Front wall and front floor of a control head's housing. Datum: the load axis and the floor's underside; x points forward.

- Front surface at x 36. The rear floor ends at x -19.6.
- Side walls are 101 mm apart. The roof's underside is at 61.5 mm, its top at 63 mm. Two roof slots, 12.8 x 2.3 mm, at x 35.25, y ±27 can hold the wall.
- Through the floor: a shaft with a 23 mm clip at the origin; an 8 mm sensor at (0, -21.5); a 9.6 mm coil spring at (0, 25.5); a 6 mm pin at (24, 0). All but the shaft move 1.5 mm up and down.
- Pillars with M4 threads at (28, ±35).
- In the wall: a 22.3 mm hole for an emergency stop at height 36; two 4 mm press-in roller studs at y ±9.65, height 11.
- Must come off downwards for service, once the grip below it is out. 40 a year.

A floor and a wall at right angles, full of holes, are one laser-cut blank with one bend. I use 1.5 mm S235 with an inner bend radius of 1.5 mm. The stud holes start 9 mm above the underside, well clear of the bend, so they stay round for their press fit.

The wall needs no screws at its top. Two 12 mm tabs rise into the roof's slots and end 0.3 mm below its upper surface. The rest of the edge stops 0.4 mm under the roof. Two screws into the pillars then hold the tray, and it drops out when they are removed.

At 100.4 mm it slides between the side walls with 0.3 mm on each side. The central hole is 29 mm, so the tray passes the 23 mm clip. Sensor, spring and pin get 10, 13 and 8 mm holes, so nothing that moves can rub.

CAD program (build123d, mm):

```python
"""Tray. Front panel and front floor of the lower housing."""

from typing import NamedTuple
from build123d import *

UP = (0, 0, 1)
WEST = (-1, 0, 0)
BOTH = (-1, 1)
ON_BASE = (Align.CENTER, Align.CENTER, Align.MIN)
CLEAR = {3: 3.4, 4: 4.5, 5: 5.5, 6: 6.6, 8: 9, 12: 12.2, 16: 16.3, 20: 20.5, 22: 22.3}  # 22.3: the IEC 60947-5-1 panel hole


class Drilling(NamedTuple):
    """A hole from its mouth along a direction. With a pitch it is tapped to its depth, and drilled three pitches further if it is blind."""
    at: tuple
    along: tuple
    d: float
    depth: float
    pitch: float = 0
    blind: bool = False
    sink: float = 0
    reamed: bool = False


def corners(x, y):
    return [(i * x, j * y) for i in BOTH for j in BOTH]


HOOD_TOP = 1001
FLOOR_Z = 938
PILLARS = corners(28, 35)
LINK_Y = 25.5
HOOD_BACK = -76
HOOD_W = 104
HOOD_H = HOOD_TOP - FLOOR_Z
PANEL_X = 36
SKIN = 1.5
TRAY_W = HOOD_W - 2 * SKIN - 0.6
TRAY_H = HOOD_H - SKIN - 0.4
TRAY_R = 2
STOP_Z = 36
TRAY_EDGE = -19
TRAY_TABS = (-27, 27)
TRAY_TAB_W = 12
TRAY_TAB_H = HOOD_H - 0.3
HAND_SENSOR_AT = (0, -21.5)
TRAY_SHAFT_HOLE = 29
TRAY_SENSOR_HOLE = 10
KEY_PIN_X, KEY_PIN_D, ROLLER, ROLLER_Z = 24, 6, (4, 13, 5), 11  # 624: bore, outside, width
ROLLER_Y = (KEY_PIN_D + ROLLER[1] + 0.3) / 2
TRAY_HOLES = [(0, 0, TRAY_SHAFT_HOLE), (*HAND_SENSOR_AT, TRAY_SENSOR_HOLE), (0, LINK_Y, 13), (KEY_PIN_X, 0, KEY_PIN_D + 2), *[(x, y, CLEAR[4]) for x, y in PILLARS[2:]]]
PANEL_HOLES = [(0, STOP_Z, CLEAR[22]), *[(s * ROLLER_Y, ROLLER_Z, ROLLER[0]) for s in BOTH]]


def at(point, axis=UP, x_dir=None):
    """The place whose z lies along axis."""
    return Plane(point, x_dir=x_dir, z_dir=axis).location


def half_section(outside, inside=None):
    """The section of a turned piece from rows of diameter, height and edge: a chamfer, or a radius if negative."""
    rows = [*outside, *reversed(inside or [(0, outside[0][1]), (0, outside[-1][1])])]
    if inside and inside[-1][1] < outside[-1][1]:
        rows.insert(len(outside), (0, outside[-1][1]))
    if inside and inside[0][1] > outside[0][1]:
        rows.append((0, outside[0][1]))
    with BuildSketch(Plane.XZ) as section:
        Polygon(*[(d / 2, z) for d, z, *_ in rows], align=None)
        for d, z, edge in (row for row in rows if len(row) == 3):
            corner = section.vertices().sort_by_distance((d / 2, z, 0))[0]
            chamfer(corner, edge) if edge > 0 else fillet(corner, -edge)
    return section.sketch


def drill(*holes):
    """Takes drilled, tapped and countersunk holes out of the piece that is being built."""
    for hole in holes:
        mouth = at(hole.at, hole.along)
        with Locations(mouth):
            Cylinder(hole.d / 2, hole.depth, align=ON_BASE, mode=Mode.SUBTRACT)
            if hole.sink:
                Cone(hole.sink / 2, hole.d / 2, (hole.sink - hole.d) / 2, align=ON_BASE, mode=Mode.SUBTRACT)
        if hole.blind:
            core, depth = round(hole.d - hole.pitch + 0.01, 1), hole.depth + 3 * hole.pitch
            revolve(mouth * half_section([(core, 0), (core, depth), (0.1, depth + 0.3 * core)]), Axis(hole.at, hole.along), mode=Mode.SUBTRACT)


def channel_section(w, h, t, r=None):
    """A U of sheet that stands on y = 0; its inner radius is one thickness, unless it is rolled."""
    r = r or t
    with BuildSketch() as section:
        with Locations((0, h)):
            RectangleRounded(w, 2 * h, r + t)
            RectangleRounded(w - 2 * t, 2 * (h - t), r, mode=Mode.SUBTRACT)
            Rectangle(w, h, align=(Align.CENTER, Align.MIN), mode=Mode.SUBTRACT)
    return section.sketch


def tray_outline():
    """An end wall of the lower housing, with the two tabs that the hood's top holds."""
    with BuildSketch() as outline:
        RectangleRounded(TRAY_W, 2 * TRAY_H, TRAY_R)
        with Locations(*[(y, 0) for y in TRAY_TABS]):
            Rectangle(TRAY_TAB_W, 2 * TRAY_TAB_H)
    return outline.sketch


def tray_half(edge, keep):
    with BuildPart() as half:
        extrude(Pos((HOOD_BACK + PANEL_X) / 2, 0, 0) * (Plane.XZ * channel_section(PANEL_X - HOOD_BACK, HOOD_H, SKIN)), amount=TRAY_W, both=True)
        extrude(Plane.YZ * tray_outline(), amount=HOOD_W, both=True, mode=Mode.INTERSECT)
        split(bisect_by=Plane.YZ.offset(edge), keep=keep)
    return half.part


blank = tray_half(TRAY_EDGE, Keep.TOP)
with BuildPart() as tray:
    add(blank)
    drill(*[Drilling((x, y, 0), UP, d, SKIN) for x, y, d in TRAY_HOLES], *[Drilling((PANEL_X, y, z), WEST, d, SKIN) for y, z, d in PANEL_HOLES])

result = tray.part
```
